- The middle layer of a toy gear motor's case. Datum: main axis, y = 0 at the output face, z up.
- The layer below ends at z = 0, the one above starts at z = 10; both are 23.8 x 63.8 mm.
- Main axis, z = 0: output hub 7.2 mm, from y = 0 to -7; turning pin 2 mm, ending at -21.6; motor nose 6.15 mm, from -30.5 to -32.2.
- The motor's body, 20.1 mm high and 15.1 mm wide, stands through this layer from y = -32.2 to -57.2, with a thermal cut-out on one flat that reaches x = -10. Its 10 mm rear boss, to -59.5, rests in the layer below; its tags end at -61.2.
- Second axis, z = 10: fixed pin 2 mm, from y = -5 to -27.
- Wheels up to 16.1 mm across: main axis -7 to -12 and -17.4 to -19.9; second axis -12.2 to -14.7 and -22.6 to -25.1. Pinions up to 6.3 mm across: main axis -12.2 to -17.4 and -22.8 to -26.8; second axis -7 to -12.2 and -17.4 to -22.6.
- Both layers have 2.1 mm locating holes at (-9, -3) and (9, -60.8). Screws of 2.2 mm pass at (±7.8, -28.9).
- Tooth force up to 40 N.
- 10,000 a year.

Both neighbours part exactly on a gear axis, so this layer can carry half of every bearing, and no shaft has to be threaded through a hole. The output hub gets a 7.4 mm bore, the turning pin 2.12 mm, and the fixed pin a close 2 mm seat.

Cross walls stand in the gaps between the wheels. Three carry the fixed pin, the two at its ends 2.8 mm thick, which keeps the span short under the 40 N tooth force. Where a wall passes a pinion on the other axis it stops 3.6 mm from that axis, and the pinion's tip reaches 3.13 mm.

I mould it in ABS as an open ring with 1.5 mm walls. It parts at half its height and drafts both ways, so neither half of the tool is deep. Two posts end in 2 mm dowels, 2 mm long on both faces, and line up all three layers. The screws pass through two clear bosses.

The part in build123d (millimetres):

```python
"""Motor frame. The middle layer of the case: the output and the motor lie under it, the lay pin on top."""

from build123d import *

PITCH = 8
GAP = 0.2  # each piece is this much under the grid
GRIP = 0.06  # the motor's seats are this much over its nose and bell
PLAY = 0.2  # running fits
DEEP_DRAFT = 0.6  # tall walls that stand next to other bricks
WALL = 1.5
MOTOR_W, MOTOR_STUDS = 23.8, 8
MOTOR_L = MOTOR_STUDS * PITCH - GAP
MODULE = 0.5
PINION_TEETH = 10
WHEEL_TEETH = 30
LAY_Z = MODULE * (PINION_TEETH + WHEEL_TEETH) / 2
PINION_L = 5.2
WHEEL_L = 2.5
OUTPUT_L = 4.6
HUB_D = 7.2
COLLAR_L = 6.8
OUTPUT_Y = -7.4  # outer face of the output wheel
END_PLAY, BEARING_WALL = 0.2, 2.8
GEAR_Y = [OUTPUT_Y - OUTPUT_L - END_PLAY - k * PINION_L for k in range(3)]  # where each double gear's pinion meets its wheel
PIN_D = 2
PIN_PLAY = 0.12
LAY_PIN_L = 22
CAN_L = 25
NOSE_D = 6.15
NOSE_L = 1.7
BELL_D = 10
BELL_L = 2.3
SPINDLE_L = 9.4
CAN_Y = GEAR_Y[2] - END_PLAY - SPINDLE_L
MOTOR_SCREWS = [(x, -28.9) for x in (-7.8, 7.8)]
MOTOR_DOWELS = [(-9, -3), (9, -60.8)]
DOWEL_D, DOWEL_H, POST_D = 2, 2, 4.2
CLEAR_D = 2.5
BOSS_D = 4.6


def oblong(width, length, z, radius=0.3, at=(0, 0)):
    with BuildSketch(Plane.XY.offset(z)) as sketch:
        with Locations(at):
            RectangleRounded(width, length, radius)
    return sketch.sketch


def discs(d, places, z):
    with BuildSketch(Plane.XY.offset(z)) as sketch:
        with Locations(*places):
            Circle(d / 2)
    return sketch.sketch


def on_axis(y, z=0):
    """Across a shaft of the gear motor, looking toward the output."""
    return Plane((0, y, z), x_dir=(1, 0, 0), z_dir=(0, 1, 0))


def bearing(d, y0, y1, z=0):
    with BuildSketch(on_axis(y0, z)) as sketch:
        Circle(d / 2)
    return extrude(sketch.sketch, y1 - y0, mode=Mode.PRIVATE)


OUTPUT_WALL = (-COLLAR_L, -COLLAR_L + BEARING_WALL)
LAY_WALLS = [(GEAR_Y[1] + END_PLAY, GEAR_Y[0] - WHEEL_L - END_PLAY), (GEAR_Y[2] - WHEEL_L - END_PLAY - BEARING_WALL, GEAR_Y[2] - WHEEL_L - END_PLAY)]
MAIN_WALL = (GEAR_Y[2] + END_PLAY, GEAR_Y[1] - WHEEL_L - END_PLAY)
NOSE_WALL = (CAN_Y + 0.1, CAN_Y + NOSE_L)
BELL_WALL = (CAN_Y - CAN_L - BELL_L + 0.2, CAN_Y - CAN_L - 0.1)
LAY_PIN_Y = (OUTPUT_WALL[0] + LAY_WALLS[1][1] + LAY_PIN_L) / 2
PINION_CLEAR = 3.6


def motor_outline(z, inset=0):
    return oblong(MOTOR_W - 2 * inset, MOTOR_L - 2 * inset, z, 0.6, (0, -MOTOR_L / 2))


def bulkhead(span, z):
    """The plan of a cross wall of the motor case."""
    with BuildSketch(Plane.XY.offset(z)) as sketch:
        with Locations((0, sum(span) / 2)):
            Rectangle(MOTOR_W - WALL, span[1] - span[0])
    return sketch.sketch


def main_seats():
    """The bores of the output, of its pin and of the motor's nose, half in the base and half in the frame. The bell's bore is the base's alone: it meets no wall here."""
    return [bearing(HUB_D + PLAY, -COLLAR_L - 1, 1), bearing(PIN_D + PIN_PLAY, MAIN_WALL[0] - 1, MAIN_WALL[1] + 1),
            bearing(NOSE_D + GRIP, NOSE_WALL[0] - 1, NOSE_WALL[1] + 1), bearing(BELL_D + GRIP, BELL_WALL[0] - 1, BELL_WALL[1] + 1)]


def lay_seat():
    return bearing(PIN_D, LAY_PIN_Y - LAY_PIN_L - 0.1, LAY_PIN_Y + 0.1, LAY_Z)


middle = LAY_Z / 2
with BuildPart() as part:
    with BuildSketch(Plane.XY.offset(middle)):
        with Locations((0, -MOTOR_L / 2)):
            RectangleRounded(MOTOR_W + 0.1, MOTOR_L + 0.1, 0.6)
    extrude(amount=middle, both=True, taper=DEEP_DRAFT)
    extrude(motor_outline(middle, WALL + 0.05), middle, both=True, taper=-DEEP_DRAFT, mode=Mode.SUBTRACT)
    for span in LAY_WALLS:
        extrude(bulkhead(span, middle), middle, taper=DEEP_DRAFT)
        extrude(bulkhead(span, middle), PINION_CLEAR - middle)
    for span in (MAIN_WALL, NOSE_WALL):
        extrude(bulkhead(span, middle), -middle, taper=DEEP_DRAFT)
        extrude(bulkhead(span, middle), LAY_Z - PINION_CLEAR - middle)
    extrude(bulkhead(OUTPUT_WALL, middle), middle, both=True, taper=DEEP_DRAFT)
    extrude(discs(BOSS_D, MOTOR_SCREWS, middle), middle, both=True, taper=DEEP_DRAFT)
    extrude(discs(POST_D, MOTOR_DOWELS, middle), middle, both=True, taper=DEEP_DRAFT)
    extrude(discs(DOWEL_D, MOTOR_DOWELS, middle), middle + DOWEL_H, both=True)
    chamfer(part.edges().group_by(Axis.Z)[0] + part.edges().group_by(Axis.Z)[-1], 0.3)
    extrude(discs(CLEAR_D, MOTOR_SCREWS, middle), middle, both=True, taper=-DEEP_DRAFT, mode=Mode.SUBTRACT)
    add([*main_seats(), lay_seat()], mode=Mode.SUBTRACT)

result = part.part
```
